Inside a robot's wrist a mitre gear pushes its shaft toward the tool. This piece takes that thrust from the shaft's bearing to the reducer in front of it. Datum: wrist centre, x toward the tool; mm.

- Bearing 25 × 47 × 12, from x = 60 to 72, its outer ring free to slide in a 47 bore that ends at x = 85
- From there the bore is 108, up to the reducer's fixed case at x = 90, a ring from 102 to 108 across
- Inside that ring the reducer's carrier turns, 95 across, flush with it
- A shaft 30 across turns through the middle
- Thrust up to 195 N toward the tool
- About 0.2 of play in all, so that nothing is clamped
- In grease
- 300 a year

The thrust has to travel from a ring 47 across to one over 102 across, so the cap is a short tube with a wide rim. It is turned on both sides from 6061-T6. 195 N is light work for aluminium, and no screws are needed because its neighbours shut it in.

The tube is 46.8 outside and 40 inside. It enters the bearing's bore, presses only on the outer ring and clears the shaft by 5 mm. It starts at x = 72.1, 0.1 off the bearing.

The rim is 107.6 across and 4.9 thick, in a gap of 5 between the bore's floor and the case. The two gaps of 0.1 make up the allowed play. The rim's front is relieved by 1 mm up to 98 across, so that it touches the fixed case alone and not the turning carrier.

The model, in FreeCAD:

```python
"""Nose cap."""

import FreeCAD as App
import Part
from FreeCAD import Vector

END_PLAY = 0.2

FLANGE_GEAR_BODY = 108
FLANGE_GEAR_SPIGOT = 38
NOSE_BEARING = (25, 47, 12)
NOSE_END = 128
NOSE_BEARING_X, NOSE_FLOOR_X = 60, 85


def turned(profile):
    """What an outline of (radius, z) sweeps about Z."""
    points = [Vector(r, 0, z) for r, z in profile]
    face = Part.Face(Part.makePolygon(points + points[:1]))
    return face.revolve(Vector(0, 0, 0), Vector(0, 0, 1), 360)


def staircase(start, steps, way, end_lead=0.5):
    """An outline of (radius, z) through steps of (diameter, end), with its outside corners broken; way is 1 on a shaft and -1 in a bore."""
    points = [(steps[0][0] / 2 - way * end_lead, start), (steps[0][0] / 2, start + end_lead)]
    for (d, z), (after, _) in zip(steps, steps[1:]):
        r, r2 = d / 2, after / 2
        points += [(r, z), (r2 - way * 0.5, z), (r2, z + 0.5)] if (r2 - r) * way > 0 else [(r, z - 0.5), (r - way * 0.5, z), (r2, z)]
    d, z = steps[-1]
    return points + [(d / 2, z - end_lead), (d / 2 - way * end_lead, z)]


NOSE_CAP_Z = (NOSE_BEARING_X + NOSE_BEARING[2] + END_PLAY / 2, NOSE_END - FLANGE_GEAR_SPIGOT - END_PLAY / 2)  # z counts from the wrist centre
NOSE_CAP_OUTSIDE = staircase(NOSE_CAP_Z[0], [(NOSE_BEARING[1] - 0.2, NOSE_FLOOR_X), (FLANGE_GEAR_BODY - 0.4, NOSE_CAP_Z[1])], 1, 0.3)
NOSE_CAP_INSIDE = staircase(NOSE_CAP_Z[0], [(NOSE_BEARING[1] - 7, NOSE_CAP_Z[1] - 1), (FLANGE_GEAR_BODY - 10, NOSE_CAP_Z[1])], -1, 0.3)

cap = turned(NOSE_CAP_OUTSIDE + NOSE_CAP_INSIDE[::-1])

result = cap
Part.show(result)
```
